- Target for an inductive safety switch. It shows that a laser hood is low enough for the lasers to fire.
- Fixed neighbour: an upright steel tube, 80 mm wide and 60 mm deep, with 9 mm corner radii. Datum: the tube's foot (z = 0), its centreline (x = 0, positive to the left as seen from the hood) and its face toward the hood (y = 0, depth positive).
- Moving neighbour: the switch on the hood. Its active face is 30 mm wide and 36 mm high, centred at x = −80, in the plane y = 1, looking toward +y. Range 15 mm.
- The switch's centre travels from z = 242 down to z = −8. It must switch at z = 122 and stay on all the way below.
- No load but vibration; mud and hosing.
- Two a robot, 40 a year.

An inductive switch sees any metal, but has its full range only on mild steel, so a plain 6 mm laser-cut plate in S235 is enough, welded by its edge to the side of the tube.

The plate stands at y = 9. That is where the tube's corner radius ends and its flat side begins, and it leaves 8 mm to the switch, about half its range. The top edge at z = 122 sets the switching height. The foot goes down to z = −28, which is 2 mm below the switch's lower edge at the end of travel, so the signal can't drop out there. From the tube the plate reaches out to x = −105, which is 10 mm past the switch.

The result is 65 × 150 mm with no holes. The weld runs along the 122 mm that lie beside the tube.

The model, in build123d:

```python
"""Lift flag, drawn flat: x is as on the tube, y is up, with the tube's foot at y = 670, and z = 0 is the face toward the switch."""

import math
from build123d import *

def corners(u0, u1, v0, v1):
    return [(u0, v0), (u1, v0), (u1, v1), (u0, v1)]


def grown(box, by):
    return box[0] - by, box[1] + by, box[2] - by, box[3] + by


BASE = (Align.CENTER, Align.CENTER, Align.MIN)
MAST = (80, 60, 6)
PLATE_T = 6  # the flag's thickness
HOOD_TOP = 882
BEAM_HIGH = HOOD_TOP - 20
LIFT = (-200, 50)
LIFT_SWITCH_X = -80
LASER_LIFT = -70  # the hood's lift at which the switch's centre is level with the flag's top edge; the lasers may fire only below this, with the hood's skirt down on a bed that stands at most 140 above the furrows in which the wheels run


def outline(points, radius=0, plane=Plane.XY):
    """The sketch of a polygon; a corner's third number is a radius of its own."""
    if sum(p[0] * q[1] - q[0] * p[1] for p, q in zip(points, [*points[1:], points[0]])) < 0:
        points = points[::-1]
    radii = [p[2] if len(p) > 2 else radius for p in points]
    with BuildSketch(plane) as sketch:
        Polygon(*[p[:2] for p in points], align=None)
        for r in sorted(set(radii) - {0}):
            fillet([v for v in sketch.vertices() if any(q == r and math.dist(p[:2], (v.X, v.Y)) < 1e-5 for p, q in zip(points, radii))], r)
    return sketch.sketch


def slab(points, thick, radius=0, plane=Plane.XY, mode=Mode.ADD):
    extrude(outline(points, radius, plane), amount=thick, dir=plane.z_dir, mode=mode)


def block(x0, x1, y0, y1, z0, z1, radius=0, mode=Mode.ADD):
    slab(corners(x0, x1, y0, y1), z1 - z0, radius, Plane.XY.offset(z0), mode)


def bosses(diameter, spots, start, end, plane=Plane.XY, mode=Mode.ADD):
    with Locations(*[Location(plane) * Pos(u, v, min(start, end)) for u, v in spots]):
        Cylinder(diameter / 2, abs(end - start), align=BASE, mode=mode)


def holes(diameter, spots, start=-1, end=30, plane=Plane.XY):
    bosses(diameter, spots, start, end, plane, Mode.SUBTRACT)


outer = (LIFT_SWITCH_X - 25, -MAST[0] / 2, BEAM_HIGH + LIFT[0] - 20, BEAM_HIGH + LASER_LIFT)
wide = 0
thick = PLATE_T
radius = 3
hole = 0
spots = ()
inner_radius = None

with BuildPart() as frame:
    block(*outer, 0, thick, radius)
    if wide:
        block(*grown(outer, -wide), 0, thick, inner_radius or radius, Mode.SUBTRACT)
    if spots:
        holes(hole, spots)

result = frame.part
```
